Upper housing of a bench instrument with a drop-down door. x from the middle, y from the front, z from the bench, in mm.
- Skirt below z 60: 417 wide (410 in front), 381 deep, corner radii 28 front, 34 rear.
- Base plate, top z 44.5: M4, x ±197, y 70 and 245.
- Door, 350 wide: frame at y 9.5 up to z 264, handle shuts against y 21 up to z 298.5; 54 mm hinges x ±123, z 41.5; 6 mm catch magnet z 287.
- Chamber: x ±167, floor z 102.
- Fascia, z 301.5 to 426: screws x ±164, z 365 and x −50, z 355, 405; plugs x 74 to 138, z 402.
- Rear panel, 336 wide, 1.5 thick, z 61 to 410: M4, x ±161, z 75, 235, 400.
- Port plate 60 x 100 x 1.5, right wall, y 312, z 303; plugs push inward.
- Housing tooling below 20,000 euros; 300 a year.

A steel injection mould for a shell 417 mm wide would use up the whole tooling sum. The hood is therefore cast in polyurethane in a soft tool, with 4 mm walls. Pillars, ribs and rear rim are free below, so the core draws out downward. Slides form the door recess, the rear opening and the port window.

The recess is 352 mm wide, which leaves the door 1 mm a side. Its wall steps back from y 12 to y 21 between z 249 and 277 to make room for the handle.

Over each base screw stands a 12 x 10 mm pillar. It holds a brass insert and, joined to the side wall and the roof, stiffens both. The rear rim is 11 mm deep and takes 8 mm inserts for the panel, which lies in a 2 mm rebate and stays 0.5 mm below the surface. Two grooved ribs grip the port plate's long edges, with 3 mm of material behind it against a plug's push.

CAD program (FreeCAD, mm):

```python
"""Hood."""

import math
import FreeCAD as App
import Part
from FreeCAD import Vector

WIDTH = 417
REAR = 381
TOP = 424
WALL = 4
SKIRT_TOP = 60
SEAM = 0.5
CORNER, FRONT_R, REAR_R = (205, 46), 28, 34
RECESS, RECESS_Y, KINK_Z = 176, (12, 21), (249, 277)
OPENING, OPENING_Z = 166, (103, 278)
PORT_Y = 312
PORT_Z = 303
SCREEN_X = 74
BASE_Z = 38.5
BASE_T = 6
FLOOR = BASE_Z + BASE_T
PANEL_X, PANEL_T, PANEL_TOP, PANEL_Y, HATCH_X = 168, 1.5, 410, REAR - 2, 152  # the rear panel lies in a rebate round the service opening
PORT_PLATE = (60, 100)
INSERT_D = 5.6
INSERT_L = 8
HINGE_X = 123
HINGE_Y = 13
HINGE_Z = 41.5
HINGE_L = 54
CATCH = 245.5
PLUG_X, PLUG_Z = [SCREEN_X + 16 * k for k in range(5)], 402  # the screen's plugs
HOOD_SCREWS = [(x, y) for x in (-197, 197) for y in (70, 245)]
FASCIA_SCREWS = [(-164, 365), (164, 365), (-50, 355), (-50, 405)]
FASCIA_SCREW_L = 16
PANEL_SCREWS = [(x, z) for x in (7 - PANEL_X, PANEL_X - 7) for z in (75, 235, 400)]
CLEARANCE = 4


def block(xs, ys, zs):
    return Part.makeBox(max(xs) - min(xs), max(ys) - min(ys), max(zs) - min(zs), Vector(min(xs), min(ys), min(zs)))


def bore(start, way, d, depth):
    return Part.makeCylinder(d / 2, depth, start, way)


def outline(*points):
    """A polygon whose corners (x, y, radius) are rounded."""
    corners = [Vector(p[0], p[1], 0) for p in points]
    paths = []
    for i, point in enumerate(points):
        corner = corners[i]
        if len(point) < 3:
            paths.append([corner])
            continue
        radius = point[2]
        before = (corners[i - 1] - corner).normalize()
        after = (corners[(i + 1) % len(corners)] - corner).normalize()
        half = before.getAngle(after) / 2
        reach = radius / math.tan(half)
        middle = corner + (before + after).normalize() * (radius / math.sin(half) - radius)
        paths.append([corner + before * reach, middle, corner + after * reach])
    edges = []
    for i, path in enumerate(paths):
        edges.append(Part.LineSegment(paths[i - 1][-1], path[0]).toShape())
        if len(path) == 3:
            edges.append(Part.Arc(*path).toShape())
    return Part.Face(Part.Wire(edges))


def prism(face, axis, span):
    """Extrudes an outline in y, z along X; in x, z along Y; in x, y along Z."""
    turn, way = {
        "X": (App.Rotation(Vector(1, 1, 1), 120), Vector(1, 0, 0)),
        "Y": (App.Rotation(Vector(1, 0, 0), 90), Vector(0, 1, 0)),
        "Z": (App.Rotation(), Vector(0, 0, 1)),
    }[axis]
    placed = face.transformed(App.Placement(way * span[0], turn).toMatrix())
    return placed.extrude(way * (span[1] - span[0]))


def rounded(us, vs, radius):
    return outline((us[0], vs[0], radius), (us[1], vs[0], radius), (us[1], vs[1], radius), (us[0], vs[1], radius))


def plan(inset=0):
    face = outline(
        (CORNER[0], 0, FRONT_R), (WIDTH / 2, CORNER[1]), (WIDTH / 2, REAR, REAR_R),
        (-WIDTH / 2, REAR, REAR_R), (-WIDTH / 2, CORNER[1]), (-CORNER[0], 0, FRONT_R),
    )
    return face.makeOffset2D(-inset) if inset else face


def recess(back, z0, z1):
    """The side view of the door recess, with its kinked wall set back."""
    low, high = (y + back for y in RECESS_Y)
    return outline((0, z0), (low, z0), (low, KINK_Z[0]), (high, KINK_Z[1]), (high, z1), (0, z1))


hood = prism(plan(), "Z", (SKIRT_TOP, TOP))
hood = hood.makeFillet(2, [e for e in hood.Edges if e.BoundBox.ZMin > TOP - 1])
hood = hood.cut(prism(plan(WALL), "Z", (SKIRT_TOP, TOP - WALL)))
hood = hood.fuse(prism(recess(WALL, SKIRT_TOP, TOP - WALL), "X", (-RECESS - WALL, RECESS + WALL))).removeSplitter()
hood = hood.cut(prism(recess(0, SKIRT_TOP, TOP), "X", (-RECESS, RECESS)))

hood = hood.fuse(block((SEAM - RECESS, RECESS - SEAM), (RECESS_Y[0], RECESS_Y[0] + WALL), (BASE_Z, SKIRT_TOP))).removeSplitter()
hood = hood.cut(prism(recess(0.5, 57.5, 291), "X", (-169, 169)))  # shallow field round the opening
hood = hood.cut(prism(rounded((-OPENING, OPENING), OPENING_Z, 5), "Y", (0, 30)))
for x in (-HINGE_X, HINGE_X):
    hood = hood.cut(block((x - HINGE_L / 2 - 1, x + HINGE_L / 2 + 1), (HINGE_Y - 5, HINGE_Y + 5), (HINGE_Z - 6, HINGE_Z + 6)))
hood = hood.cut(prism(rounded((PORT_Y - 19, PORT_Y + 19), (PORT_Z - 39, PORT_Z + 39), 4), "X", (200, WIDTH)))

hood = hood.fuse(block((-PANEL_X - 3, PANEL_X + 3), (PANEL_Y - 11, PANEL_Y), (SKIRT_TOP, TOP - WALL))).removeSplitter()  # rim of the service opening
hood = hood.cut(prism(rounded((-HATCH_X, HATCH_X), (0, PANEL_TOP - 15), 8), "Y", (PANEL_Y - 11, REAR)))
hood = hood.cut(prism(rounded((-PANEL_X - 1.5, PANEL_X + 1.5), (0, PANEL_TOP + 1.5), 5), "Y", (PANEL_Y, REAR)))
hood = hood.cut(bore(Vector(0, RECESS_Y[1], HINGE_Z + CATCH), Vector(0, 1, 0), 6.2, 3))
hood = hood.cut(prism(rounded((PLUG_X[0] - 14, PLUG_X[-1] + 12), (PLUG_Z - 14, PLUG_Z + 12), 4), "Y", (RECESS_Y[1], RECESS_Y[1] + WALL)))  # the screen's plugs stand through it

ribs = []
for x, y in HOOD_SCREWS:  # pillars that stiffen the sides and take the screws
    ribs.append(block((x - 6, x + 6), (y - 5, y + 5), (FLOOR, TOP - WALL)))
    ribs.append(block((x, math.copysign(WIDTH / 2 - WALL, x)), (y - 2, y + 2), (SKIRT_TOP, TOP - WALL)))
side, (long, high) = WIDTH / 2 - WALL, PORT_PLATE
for s in (-1, 1):  # grooved ribs back the port plate against a plug's push
    ribs.append(block((side - 5, side), (PORT_Y + s * (long / 2 - 4), PORT_Y + s * (long / 2 + 4)), (PORT_Z - high / 2, TOP - WALL)))
hood = hood.multiFuse(ribs).removeSplitter()
hood = hood.cut(block((side - PANEL_T - 0.4, side), (PORT_Y - long / 2 - 0.5, PORT_Y + long / 2 + 0.5), (PORT_Z - high / 2, PORT_Z + high / 2)))

holes = [bore(Vector(x, y, FLOOR), Vector(0, 0, 1), INSERT_D + 0.1, INSERT_L) for x, y in HOOD_SCREWS]
holes += [bore(Vector(x, PANEL_Y, z), Vector(0, -1, 0), INSERT_D + 0.1, INSERT_L) for x, z in PANEL_SCREWS]
holes += [bore(Vector(x, RECESS_Y[1] + WALL, z), Vector(0, -1, 0), CLEARANCE, FASCIA_SCREW_L) for x, z in FASCIA_SCREWS]
hood = hood.cut(holes)

result = hood.removeSplitter()
Part.show(result)
```
